- Job: roofs the front part of a knife mill's round chamber, just ahead of a fixed cutting bar, and carries part of the inlet chute's seal.
- Datum: the rotor's axis and the top face of the mill's top plate; y points rearward.
- Top plate: opening of radius 165; M10 threads at (±155, -155); front corners cut along lines from (±70, -260) to (±220, -120).
- Cutting bar: front face at y = -107, top 9.9 above the plate. It has to come out forward once this piece is off.
- Seal: a foam ring of radii 174 to 186, 10 thick, pressed to 7. It crosses from this piece to the cutting bar.
- Knives pass 2.5 below the plate's top face and fling paper, staples and bits of can at up to 38 m/s.
- Number needed: 150 a year.

Staples and metal scrape the underside all day, so this is 450 HB wear steel and not mild steel. It is laser-cut from 10 mm plate as sold. That puts its top 0.1 mm above the cutting bar, a step that foam pressed by 3 mm takes up, so no face needs machining.

The piece is 372 mm wide and runs from y = -186, the seal's outer edge, to y = -107.5. The straight rear edge leaves 0.5 mm to the cutting bar, which can come out forward once this piece's two M10 screws are undone and it is taken off. Their 11 mm holes lie 219 mm from the axis, clear of the seal.

The front corners have a 60 mm radius. That follows the top plate's cut corners and stands out over them by only about 0.25 mm.

The part in OpenSCAD (millimetres):

```openscad
// Inlet cover.

$fn = 192;

ANVIL = [440, 50, 12];
ANVIL_Y = -82;
INLET_PLATE = [372, 372, 10];
INLET_CORNER_R = 60;
INLET_HOLES = 310;
INLET_JOINT = 0.5;
SIDES = [-1, 1];
M10_CLEAR = 11;

side = -1;
joint_y = ANVIL_Y + side * (ANVIL[1] / 2 + INLET_JOINT);

// The full plate's outline, with rounded corners.
module outline(length, width, corner) {
    offset(r = corner)
        square([length - 2 * corner, width - 2 * corner], center = true);
}

linear_extrude(INLET_PLATE[2])
    difference() {
        intersection() {
            outline(INLET_PLATE[0], INLET_PLATE[1], INLET_CORNER_R);
            // Only the part in front of the anvil, clear of it by the joint.
            translate([-INLET_PLATE[0], joint_y - INLET_PLATE[1]])
                square([2 * INLET_PLATE[0], INLET_PLATE[1]]);
        }
        for (i = SIDES)
            translate([i * INLET_HOLES / 2, side * INLET_HOLES / 2])
                circle(d = M10_CLEAR);
    }
```
